- Catches spills under two lift-out water tanks in a cleaning robot, and roofs the battery hatch in the steel shelf below.
- Datum: shelf top, midway between the tanks; +y rearward, millimetres.
- Tanks: 192 × 288, centred at x ±129, bottoms at z 5, all edges rounded 22 mm, about 14 kg each when full. Their valves reach 18 mm below them and enter the sockets' mouths at z 2.5, which catch them up to 1.5 mm off centre. They must drop into place unguided.
- Hatch: 236 × 178, widened to 266 over the middle 66 mm of its length, centred at y −99.
- Valve sockets with 26 mm flanges at (−184, 15) and (74, 15); 40 mm pipe sockets at (114, 70) and (157, 12).
- Shelf's drain hole: 9 mm at (−20, 138); a tube is pushed on from below.
- A 7 mm hose passes at (160, −168), through a 14 mm hole.
- M4 fixing threads at (0, 30) and (0, 115); nuts 2 mm high at (102, 12) and (212, 12).
- Walls around it: x ±240, y −194 and 152. Between the tanks, the handle's frame takes up x ±25 from z 12 up, and its lowest bolt reaches x ±31 at y −5.
- Water with detergent. 1,000 a year.

Polypropylene stands up to detergent, and a moulding gives floor, rim, ribs and drain in one piece. The tray is 457 × 339 × 18 mm with a 3 mm wall, and its sides lean 2° to leave the mould. Its guides rise to z 45, and the ribs on their backs stand out past the rim by 2.5 mm at the sides and 1.5 mm at the rear.

Each tank stands on three ribs 2 mm high, so spilt water can run under it. The ribs are 150 mm long and reach out past the hatch, onto the part of the tray that the steel carries. Guides on all four sides lead each tank onto its sockets. The valves enter when the tank's bottom is at z 20.5, and above its rounded edge the straight wall then begins at z 42.5, so the guides rise to z 45. Ribs up to z 17 would end 3.5 mm below the tank at that moment, and even when it is down, its rounded edge would leave 2.9 mm there.

The guides are 0.3 mm clear at the foot and lean 0.5°. That leaves 0.64 mm at z 42.5, or 0.9 mm across a corner, of the 1.5 mm that the sockets catch. With 1° of draft it would be 1.4 mm, and almost nothing would remain for the guides' own give. A full tank that hangs 10 mm off, half a metre below the elbow, leans on two guides with 137 × 10 / 500 = 2.7 N, which moves them by roughly 0.2 mm. Ribs on their backs stiffen them, and low walls under the handle's frame tie the inner ones together, since the front pair stands over the hatch.

Along the tank's sides the guides stand from 70 to 110 mm either side of y 0, clear of the frame's bolt. Those in front leave gaps at x ±70 and ±140, where screws in the wall ahead are driven from behind.

Raised rims round the valve holes and raised screw seats keep water from running through. Small domes clear the two nuts. The drain is a 7.4 mm spigot that passes through the shelf and takes the tube directly. A collar as high as the rim leads the hose through, and its lower end keeps the hose off the steel edge.

CAD program (FreeCAD, mm):

```python
"""Tank tray, drawn where it stands in the robot: the brief's datum is at (0, 100, 274)."""

import math
import FreeCAD as App
import Part
from FreeCAD import Vector

SIDES = (-1, 1)
CLEAR = {3: 3.4, 4: 4.5, 5: 5.5, 6: 6.6, 8: 9}  # clearance holes; a hole at a screw's own size is tapped
WALL = 3
BULKHEAD_Y = -96
SHELF_Z = 274
TANK = (192, 288, 269)
TANK_X = 129
TANK_Y = 100
TANK_Z = SHELF_Z + 5
INLET_AT = (-15, 70)
AIR_AT = (28, 12)
VALVE_AT = (-55, 15)
SOCKET_D = 40


def pos(x, y, z=0, turn=0):
    return App.Placement(Vector(x, y, z), App.Rotation(Vector(0, 0, 1), turn))


def on(frames, places):
    """Each of places in each of frames."""
    return [f * p for f in frames for p in places]


TANKS = [pos(s * TANK_X, TANK_Y, TANK_Z) for s in SIDES]  # clean, waste
INLET, AIR = TANKS[1] * pos(*INLET_AT), TANKS[1] * pos(*AIR_AT)
VALVES = on(TANKS, [pos(*VALVE_AT)])
HOSE_COLLAR = pos(160, -68, SHELF_Z)
FAN_SCREWS = [pos(s * 55, 0) for s in SIDES]
TRAY_SCREWS = [pos(0, y, TANK_Z) for y in (130, 215)]
TRAY_DRAIN = pos(-20, 238, SHELF_Z)


def span(size, middle=0):
    return middle - size / 2, middle + size / 2


def rect(x, y, z, r):
    """A wire around a rectangle with rounded corners, at height z."""
    centres = [(x[1] - r, y[1] - r), (x[0] + r, y[1] - r), (x[0] + r, y[0] + r), (x[1] - r, y[0] + r)]
    arcs = [Part.makeCircle(r, Vector(cx, cy, z), Vector(0, 0, 1), 90 * k, 90 * k + 90)
            for k, (cx, cy) in enumerate(centres)]
    edges = []
    for arc, following in zip(arcs, arcs[1:] + arcs[:1]):
        edges += [arc, Part.makeLine(arc.Vertexes[-1].Point, following.Vertexes[0].Point)]
    return Part.Wire(edges)


def block(x, y, z, places, draft=0):
    """Blocks, drawn from z[0] to z[1]; with draft they shrink on the way."""
    shrink = abs(z[1] - z[0]) * math.tan(math.radians(draft))
    (low, a), (high, b) = sorted([(z[0], 0), (z[1], shrink)])
    # a wedge tapers along its Y: turn its Z, X, Y to X, Y, Z
    wedge = Part.makeWedge(y[0] + a, low, x[0] + a, x[0] + b, y[0] + b,
                           y[1] - a, high, x[1] - a, x[1] - b, y[1] - b)
    wedge = wedge.rotated(Vector(0, 0, 0), Vector(1, 1, 1), 120)
    return [wedge.transformed(p.toMatrix()) for p in places]


def disc(d, z, places, draft=0):
    """Round bodies, drawn from z[0] to z[1]; with draft they shrink on the way."""
    height = abs(z[1] - z[0])
    start, direction = Vector(0, 0, z[0]), Vector(0, 0, z[1] - z[0])
    if draft:
        body = Part.makeCone(d / 2, d / 2 - height * math.tan(math.radians(draft)), height, start, direction)
    else:
        body = Part.makeCylinder(d / 2, height, start, direction)
    return [body.transformed(p.toMatrix()) for p in places]


def holes(places, d, depth=20):
    """Round holes along each place's -Z."""
    return disc(d, (0, -depth), places)


def tank_ports(valve_d):
    """Holes under the tanks, for the sockets of their pipes and valves."""
    return holes([INLET, AIR], SOCKET_D, 6) + holes(VALVES, valve_d, 6)


TRAY_H = 18
FAN_NUT_DOMES = on([pos(0, 0, SHELF_Z - TANK_Z) * AIR], FAN_SCREWS)

# Tank guides: the X of each points away from its tank. The front ones leave room to drive the screws in the wall ahead
GUIDE_TOP, GUIDE_RIBS = SHELF_Z + 45, [pos(0, y) for y in (-16, 0, 16)]
FLOOR_GUIDES = [pos(s * (TANK_X - TANK[0] / 2), TANK_Y + y, 0, 90 + 90 * s) for s in SIDES for y in (-90, 90)]
FLOOR_GUIDES += [pos(s * x, TANK_Y - TANK[1] / 2, 0, -90) for s in SIDES for x in (101, 171)]
RIM_GUIDES = [pos(s * (TANK_X + TANK[0] / 2), TANK_Y + y, 0, 90 - 90 * s) for s in SIDES for y in (-90, 90)]
RIM_GUIDES += [pos(s * x, TANK_Y + TANK[1] / 2, 0, 90) for s in SIDES for x in (99, 159)]


def tray_body(inset):
    wires = []
    for z in (SHELF_Z + inset, SHELF_Z + TRAY_H):
        i = inset + (SHELF_Z + TRAY_H - z) * math.tan(math.radians(2))
        x = span(2 * (TANK_X + TANK[0] / 2 + 3.5 - i))
        y = (BULKHEAD_Y + 5.5 + i, TANK_Y + TANK[1] / 2 + 4.5 - i)
        wires.append(rect(x, y, z, 14 - i))
    return Part.makeLoft(wires, True, True)


def make_tank_tray():
    floor = SHELF_Z + WALL
    tray = tray_body(0).cut(tray_body(WALL))

    pads = block(span(150), span(2.4), (floor - TANK_Z, 0), on(TANKS, [pos(0, y) for y in (-105, -45, 110)]))  # the tanks stand on these
    pads += block((0.3, 2.8), span(40), (floor, GUIDE_TOP), FLOOR_GUIDES + RIM_GUIDES, draft=0.5)  # these lead the tanks onto their sockets
    pads += block((1.6, 7.5), span(2.4), (floor, GUIDE_TOP), on(FLOOR_GUIDES, GUIDE_RIBS), draft=0.5)
    for end in (GUIDE_TOP, floor):  # the outer ribs taper both ways from the rim's top, where the mould parts
        pads += block((1.6, 6), span(2.4), (SHELF_Z + TRAY_H, end), on(RIM_GUIDES, GUIDE_RIBS), draft=0.5)
    pads += block(span(54), span(2), (floor, floor + 7), [pos(0, TANK_Y + y) for y in (-90, 90)], draft=0.5)  # ties the inner guides together
    pads += disc(15, (WALL, TRAY_H), [HOSE_COLLAR], draft=1)
    pads += disc(13.4, (0, -4), [HOSE_COLLAR], draft=1)  # keeps the hose off the shelf's edge
    pads += disc(33, (-2, 0), VALVES)  # rims and domes keep spilt water from the holes
    pads += disc(13, (-2, 0), TRAY_SCREWS + on(FAN_NUT_DOMES, [pos(0, 0, TANK_Z - SHELF_Z)]))
    pads += disc(7.4, (0, -14), [TRAY_DRAIN], draft=1)
    tray = tray.fuse(pads).removeSplitter()

    pockets = disc(10, (-4, TRAY_H), [HOSE_COLLAR], draft=1)
    pockets += disc(4.6, (-14, WALL), [TRAY_DRAIN], draft=1)
    pockets += disc(9, (0, 2.5), FAN_NUT_DOMES)
    pockets += tank_ports(27)
    pockets += holes(TRAY_SCREWS, CLEAR[4], 6)
    return tray.cut(pockets).removeSplitter()


result = make_tank_tray()
Part.show(result)
```
